- Pulls up the slack of both needle threads at every stitch of a sewing machine.
- Datum: centre of an M3 screw on the flat face of a moving link. The thread must pass 30 mm in front of the screw and 5.6 mm out from the link's face.
- On the way the part runs through a cover slot 4 mm wide, centred 5.6 mm out from the same face. The slot begins about 22 mm in front of the screw.
- The threads load it with up to 5 N. The link reciprocates 27.5 mm at 1,444 strokes a minute.
- Threads must slip in from the side, without an end to poke through.
- 30,000 a year.

Thread wears soft or plated surfaces, and the part must be light. One piece of 2 mm stainless 304 wire, formed on a bender, serves as arm, fixing and thread eye.

The screw eye has a 3.2 mm opening. After 8 mm of straight wire a 45° double bend steps the arm out by 4.6 mm. It then runs in the middle of the slot with 1 mm on each side.

The thread eye has the same 3.2 mm opening. Its end stops about 0.7 mm short of the arm, so a thread slips in sideways.

At the screw the bending stress is 5 N × 30 mm/0.785 mm³ = 190 MPa. The wire should therefore be bought hard-drawn, not soft.

CAD program (OpenSCAD, mm):

```openscad
// Needle take-up.

$fn = 96;

EYE_R = 2.6;
WIRE_SIZE = 2;
WIRE_Z = 1;
BEND_R = 3;
eps = 0.01;

// A point on an eye centred on (x, 0, z)
function around(x, z, angle) =
    [x + EYE_R * cos(angle), EYE_R * sin(angle), z];

// The crank between the eyes: up at 45 degrees, then level again
s = sin(45);
bend_x = BEND_R * s;
bend_z = BEND_R * (1 - s);
top_x = 8 + 2 * bend_x + 4 * s;
top_z = WIRE_Z + 2 * bend_z + 4 * s;
thread_x = top_x + 15;

start = [EYE_R, -0.5, WIRE_Z];
screw_eye_start = [EYE_R, 0, WIRE_Z];
screw_eye_end = [0, -EYE_R, WIRE_Z];
crank_start = [8, -EYE_R, WIRE_Z];
rise_start = [8 + bend_x, -EYE_R, WIRE_Z + bend_z];
rise_end = [top_x - bend_x, -EYE_R, top_z - bend_z];
crank_end = [top_x, -EYE_R, top_z];
thread_eye_start = [thread_x, -EYE_R, top_z];
thread_eye_end = around(thread_x, top_z, 190);
tail = [cos(280), sin(280), 0] * 0.3;

// Straight wire between two points, run on by lap at each end
module rod(from, to, lap = [eps, eps]) {
    d = to - from;
    translate(from)
        rotate([0, acos(d[2] / norm(d)), atan2(d[1], d[0])])
            translate([0, 0, -lap[0]])
                cylinder(h = norm(d) + lap[0] + lap[1], d = WIRE_SIZE);
}

// Wire bent about the z axis, counterclockwise from an angle
module bend(r, from, angle) {
    rotate([0, 0, from])
        rotate_extrude(angle = angle)
            translate([r, 0])
                circle(d = WIRE_SIZE);
}

union() {
    // Screw eye
    rod(start, screw_eye_start, [0, eps]);
    translate([0, 0, WIRE_Z])
        bend(EYE_R, 0, 270);
    rod(screw_eye_end, crank_start);

    // Crank
    translate(crank_start + [0, 0, BEND_R])
        rotate([90, 0, 0])
            bend(BEND_R, -90, 45);
    rod(rise_start, rise_end);
    translate(crank_end - [0, 0, BEND_R])
        rotate([90, 0, 0])
            bend(BEND_R, 90, 45);
    rod(crank_end, thread_eye_start);

    // Thread eye
    translate([thread_x, 0, top_z])
        bend(EYE_R, -90, 280);
    rod(thread_eye_end, thread_eye_end + tail, [eps, 0]);
}
```
